A hand knob moves a valve's stem by 22.5 mm through this screw, which turns, pushes with 700 N in normal use and must survive 5 N·m, or 3.8 kN of thrust. From its thrust face, which presses a 10 mm steel ball on the axis, the neighbours are a retainer of bore 13 from 3.3 to 12.8 mm that is fitted from the knob's end and pulls the stem back, a fixed bronze nut with a 1/2-10 Acme thread covering 12.8 to 24.1 mm when open and 35.3 to 46.6 mm when shut, and a knob hub with a 6 mm square hole from 48 to 62 mm under an M5 nut 5 mm high. The head turns in a Ø16 mm socket, all of it in greased air at up to 200 °C; 2,000 a year.

A small screw with a hard point contact wants strength without later heat treatment, so I turn it from 17-4PH bar bought aged to H1025.

The head is Ø15.7 x 3 mm, wider than the retainer's bore. The Ø12.7 thread passes through that bore, so the retainer slides on over it. Thread runs from 10 to 48 mm, which keeps the nut filled at both ends of travel. Between head and thread a Ø9.2 relief lets the threading tool run out; at 3.8 kN it carries 57 MPa.

The thrust face has a dimple of 6 mm radius, wider than the ball's 5 mm, so contact stays on the axis and drags little. At full overload the contact reaches about 2.2 GPa and may bed in slightly.

A 5.9 mm square takes the torque: 5,000 / (0.208 x 5.9³) = 117 MPa. It is 13.5 mm long, 0.5 mm short of the hub, so the nut on the M5 stud clamps the hub to the shoulder.

The part in build123d (millimetres):

```python
"""Spindle."""

from math import radians, tan
from build123d import *

RIM = 0.5  # chamfer on shaft ends
SLIP = 0.1  # play of the square in the hub
BUTTON_D = 15.7
BUTTON_T = 3
DIMPLE_R = 6
DIMPLE_DEPTH = 1
THREAD_D, LEAD, FLANK = 12.7, 2.54, 14.5
SPINDLE_ROOT_D = 9.6
ROOT_W = 0.85
THREAD_CHAMFER = 1.2
THREAD_START, THREAD_END = 10, 48  # from the spindle's thrust face
RELIEF_D, SHANK_D, SHANK_L = 9.2, 8, 13.5
SQUARE = 6  # in the hub; it carries the knob's torque
STUD_D = 5
STUD_L = 7
STUD_NECK_D = 3.9
STUD_NECK_L = 1.5
SPINDLE_L = THREAD_END + SHANK_L + STUD_L
CENTRE_DEPTH, CENTRE_ANGLE = 2, 60  # centre hole in the stud
UP = (Align.CENTER, Align.CENTER, Align.MIN)
DOWN = (Align.CENTER, Align.CENTER, Align.MAX)


def rims(builder, d, *levels):
    """The circular edges of diameter d that lie at these levels."""
    circles = builder.edges().filter_by(GeomType.CIRCLE)
    return [e for e in circles if abs(2 * e.radius - d) < 1e-3 and any(abs(e.arc_center.Z - z) < 1e-3 for z in levels)]


def thread_turn(root_d, mouth_d):
    """One right-hand turn of a trapezoidal groove that starts on +x at z = 0."""
    mouth_w = ROOT_W + abs(mouth_d - root_d) * tan(radians(FLANK))
    with BuildPart() as turn:
        with BuildLine():
            Helix(LEAD, LEAD, root_d / 2)
        with BuildSketch(Plane.XZ):
            Polygon((root_d / 2, -ROOT_W / 2), (mouth_d / 2, -mouth_w / 2),
                    (mouth_d / 2, mouth_w / 2), (root_d / 2, ROOT_W / 2), align=None)
        sweep(is_frenet=True)
    return turn.part


groove = thread_turn(SPINDLE_ROOT_D, THREAD_D + RIM)
with BuildPart() as spindle:
    with Locations((0, 0, THREAD_START)):
        Cylinder(THREAD_D / 2, THREAD_END - THREAD_START, align=UP)
    chamfer(rims(spindle, THREAD_D, THREAD_START, THREAD_END), THREAD_CHAMFER)
    for turn in range(-1, int((THREAD_END - THREAD_START) / LEAD) + 2):
        add(Pos(0, 0, THREAD_START + turn * LEAD) * groove, mode=Mode.SUBTRACT)
    Cylinder(BUTTON_D / 2, BUTTON_T, align=UP)
    Cylinder(RELIEF_D / 2, THREAD_START, align=UP)
    with Locations((0, 0, DIMPLE_DEPTH - DIMPLE_R)):
        Sphere(DIMPLE_R, mode=Mode.SUBTRACT)
    with Locations((0, 0, THREAD_END)):
        Cylinder(SHANK_D / 2, SHANK_L, align=UP)
    chamfer(rims(spindle, SHANK_D, THREAD_END + SHANK_L), RIM)
    with BuildSketch(Plane.XY.offset(THREAD_END)):
        Circle(THREAD_D / 2)
        Rectangle(SQUARE - SLIP, SQUARE - SLIP, mode=Mode.SUBTRACT)
    extrude(amount=SHANK_L, mode=Mode.SUBTRACT)
    with Locations((0, 0, SPINDLE_L)):
        Cylinder(STUD_NECK_D / 2, STUD_L, align=DOWN)
        Cylinder(STUD_D / 2, STUD_L - STUD_NECK_L, align=DOWN)
        Cone(0, CENTRE_DEPTH * tan(radians(CENTRE_ANGLE / 2)), CENTRE_DEPTH, align=DOWN, mode=Mode.SUBTRACT)
    chamfer(rims(spindle, STUD_D, SPINDLE_L), RIM)

result = spindle.part
```
